A small motor turns a toy's whole gear train through this one piece. When the current stops, the train must stay where it is.

Requirements:
- Motor shaft: steel, 2 mm, knurled, ending 10 mm from the motor's front face. A boss takes up the first 1.7 mm.
- Mating wheel: acetal, 16 teeth of module 0.5, 8.9 mm over the tips. Its axis crosses 6.5 mm from the shaft's axis and 6.5 mm ahead of the motor's face.
- Reduction 16:1 in this stage.
- About 9,600 rpm in play, 13,000 rpm unloaded; motor torque up to about 4 mN·m.
- Must not be driven backwards by the wheel. The toy's lift, through its slipping clutch, puts at most about 2.3 mN·m on the wheel.
- Greased, indoors; 100,000 a year at low cost.

A reduction of 16 on a 16-tooth wheel means a single start. The spacing then fixes the pitch diameter: 2 × 6.5 − 8 = 5 mm. The tangent of the lead angle is 0.5 / 5 = 0.1. The friction of greased plastics is about 0.05 to 0.15, so the thread alone may not lock. The motor's brushes and magnets make up for that: even with no friction in the thread, the lift would turn the worm with only 2.3 / 16 = 0.14 mN·m, and a motor of this size resists with about 0.25 mN·m. A hand that pushes the toy along can load the wheel more; whether the worm holds then must be tried on greased samples.

The material is PA6 because the wheel is acetal, and unlike plastics wear each other less at this speed: π × 5 mm × 160 turns a second is 2.5 m/s of sliding.

The wheel's teeth reach into the thread over about 5.4 mm. The worm is 8 mm long, so it covers that with more than 1 mm at each end and still clears the motor's boss.

The 1.9 mm bore is pressed over the knurl along almost the whole length. Between bore and thread root 0.9 mm of wall remains. The mould parts along the axis and a side core forms the bore, so the worm need not be unscrewed from the mould.

The model, in FreeCAD:

```python
"""Worm. z = 0 is its end toward the motor, 2.3 mm ahead of the motor's face; z points away from the motor."""

import math
import FreeCAD as App
import Part
from FreeCAD import Vector

WORM_BORE = 1.9
MODULE = 0.5
WORM_D = 5
WORM_L = 8

pitch, root, tip = math.pi * MODULE, WORM_D / 2 - 1.25 * MODULE, WORM_D / 2 + 0.9 * MODULE
half = lambda r: pitch / 4 + 0.03 + (r - WORM_D / 2) * math.tan(math.radians(20))
corners = [Vector(r, 0, side * half(r)) for r, side in ((root, -1), (tip + 0.1, -1), (tip + 0.1, 1), (root, 1))]
section = Part.makePolygon(corners + corners[:1])
helix = Part.makeHelix(pitch, pitch, WORM_D / 2)
groove = Part.Wire(helix).makePipeShell([section], True, True)

# one start, right-handed; the groove passes +x at z = 0
worm = Part.makeCylinder(tip, WORM_L)
worm.rotate(Vector(0, 0, 0), Vector(0, 0, 1), 45)  # keeps the seam clear of the ends of the groove's turns
for k in range(-1, 6):
    worm = worm.cut(groove.translated(Vector(0, 0, k * pitch)))
worm = worm.cut(Part.makeCylinder(WORM_BORE / 2, WORM_L))

result = worm
Part.show(result)
```
